- Floor of a bench wire stripper; it carries the whole machine on four rubber feet, 12 mm high, each held by an M4 screw.
- Datum: top face, under the front plate's outer face; x toward the operator, y across.
- Front plate, 10 mm thick, stands at x −10 to 0, with M5 threads in its lower edge at x −5, y −40, 0 and 40.
- Rear panel lies against the end at x −141, with M4 screws at y ±30, 4.5 mm below the top.
- M4 fixings from above at (−28, −7.5), (−41, 40), (−53, 40), (−90.5, 0), (−123, 2.5) and (−105, 52). M4 earth stud from below at (−70, −51).
- A guard slides on the top and reaches x 74.
- The machine runs on mains, and its metal is earthed through the base. The supply's earth ring lies on the top at the earth stud, the rear panel's at (−105, 52). The front plate, and through it the cover, has its earth only from the bare joint with the base.
- Load: 40 N toward the operator, 95 mm above the bench. The machine weighs 6.5 kg, with its mass centre behind the front plate, and must not tip; weight low down is welcome.
- Bench space: 260 × 140 mm.
- 1,000 a year, dry workshop.

The base must give the machine weight and a flat seat for the front plate. I use S235 plate, 220 × 120 × 9 mm, which weighs 220 × 120 × 9 × 7.85 / 10⁶ = 1.9 kg. It is a laser blank, faced on both sides so that it stays flat, then drilled, tapped and powder coated, with the threads plugged. The front plate's seat, x −10 to 0, and a spot 10 mm across round the earth stud and round the hole at (−105, 52) are masked and stay bare, as paint there could cut the front plate, cover or rear panel off from earth.

The front end lies at x 79, beyond the guard. The front feet at x 68 keep the machine from tipping: 64 N × 68 mm = 4,350 N mm against 40 × 95 = 3,800.

Nine millimetres leaves 2.5 mm of steel on each side of the M4 threads in the rear end. It also lets the three M5 heads sink 5.4 mm into the underside with 3.6 mm left to clamp. The earth stud's head is sunk from below too. The other M4 holes are tapped right through, so no nuts are needed under the machine. The top edges are broken by 0.5 mm.

CAD program (FreeCAD, mm):

```python
"""Base. Origin on the top face, under the front plate's outer face."""

import math
import FreeCAD as App
import Part
from FreeCAD import Vector

WIDTH = 120
EDGE = 0.5  # broken edges
PITCH = {3: 0.5, 4: 0.7, 5: 0.8}
CLEAR = {3: 3.4, 4: 4.5, 5: 5.5}
COUNTERBORE = {3: (6, 3.3), 4: (8, 4.4), 5: (10, 5.4)}  # across, deep
FOOT_H = 12
FOOT_FROM_END, FOOT_FROM_SIDE = 11, 10
BASE_L, BASE_T = 220, 9
BASE_REAR = -141
BASE_FRONT = BASE_REAR + BASE_L
BASE_TOP = FOOT_H + BASE_T
BASE_CORNER = 1
FEET = [(x, s * (WIDTH / 2 - FOOT_FROM_SIDE)) for x in (BASE_REAR + FOOT_FROM_END, BASE_FRONT - FOOT_FROM_END) for s in (-1, 1)]
PLATE_T = 10
PLATE_SCREW_Y = (-40, 0, 40)
PANEL_SCREW_Y, PANEL_THREAD = 30, 8
PEG_Y = 44
PEG_L = 12
MICRO_T = 10.3
MICRO_FREE = 10.75
MICRO_PRESSED = 1.8
MICRO_X = -PEG_L - MICRO_FREE + MICRO_PRESSED
INSULATOR_T = 0.5
BRACKET_Y = PEG_Y + MICRO_T / 2 + INSULATOR_T
BRACKET_HOLES = ((-20, -9.5), (-32, -9.5))
CAPACITOR_AT = (-28, -32)
CAPACITOR_EAR_R = 24.5
CAPACITOR_SCREW = (CAPACITOR_AT[0], CAPACITOR_AT[1] + CAPACITOR_EAR_R)
EARTH_AT = (-70, -51)
BOND_X = -105
BOND_Y = 52
CLIP_REACH = 10.5
CLIPS = {"mains": (-80, 0, 180), "motor": (-123, -8, 90)}  # x, y, the way to the screw


def tapped(d, depth):
    """The room of a blind tapped hole under z = 0: thread, core drill and its point."""
    core, floor = (d - PITCH[d]) / 2, depth + 3 * PITCH[d]
    point = core / math.tan(math.radians(59))
    outline = [(0, 0), (0, -floor - point), (core, -floor), (core, -depth), (d / 2, -depth), (d / 2, 0), (0, 0)]
    profile = Part.Face(Part.makePolygon([Vector(x, 0, z) for x, z in outline]))
    return profile.revolve(Vector(0, 0, 0), Vector(0, 0, 1), 360)


def clip_place(name):
    x, y, angle = CLIPS[name]
    return App.Placement(Vector(x, y, BASE_TOP), App.Rotation(Vector(0, 0, 1), angle))


def through(x, y, d):
    """A drill through the whole base."""
    return Part.makeCylinder(d / 2, BASE_T + 2, Vector(x, y, -BASE_T - 1))


CLIP_SCREWS = [tuple(clip_place(name).multVec(Vector(CLIP_REACH, 0, 0)))[:2] for name in CLIPS]
BRACKET_SCREWS = [(MICRO_X + x, BRACKET_Y + y) for x, y in BRACKET_HOLES]
ELECTRICS_SCREWS = [CAPACITOR_SCREW, EARTH_AT, (BOND_X, BOND_Y), *CLIP_SCREWS, *BRACKET_SCREWS]  # M4 in the base

base = Part.makeBox(BASE_L, WIDTH, BASE_T, Vector(BASE_REAR, -WIDTH / 2, -BASE_T))
base = base.makeFillet(BASE_CORNER, [e for e in base.Edges if e.BoundBox.ZLength > BASE_T / 2])
base = base.makeChamfer(EDGE, [e for e in base.Edges if e.CenterOfMass.z > -EDGE / 2])

for x, y in FEET + ELECTRICS_SCREWS:
    base = base.cut(through(x, y, 4))

for y in PLATE_SCREW_Y:
    base = base.cut(through(-PLATE_T / 2, y, CLEAR[5]))
    base = base.cut(Part.makeCylinder(COUNTERBORE[5][0] / 2, COUNTERBORE[5][1], Vector(-PLATE_T / 2, y, -BASE_T)))

# for the earth stud's head
base = base.cut(Part.makeCylinder(COUNTERBORE[4][0] / 2, COUNTERBORE[4][1], Vector(*EARTH_AT, -BASE_T)))

thread = tapped(4, PANEL_THREAD)
rearward = App.Rotation(Vector(0, 0, 1), Vector(-1, 0, 0))
for s in (-1, 1):
    place = App.Placement(Vector(BASE_REAR, s * PANEL_SCREW_Y, -BASE_T / 2), rearward)
    base = base.cut(thread.transformed(place.toMatrix()))

result = base
Part.show(result)
```
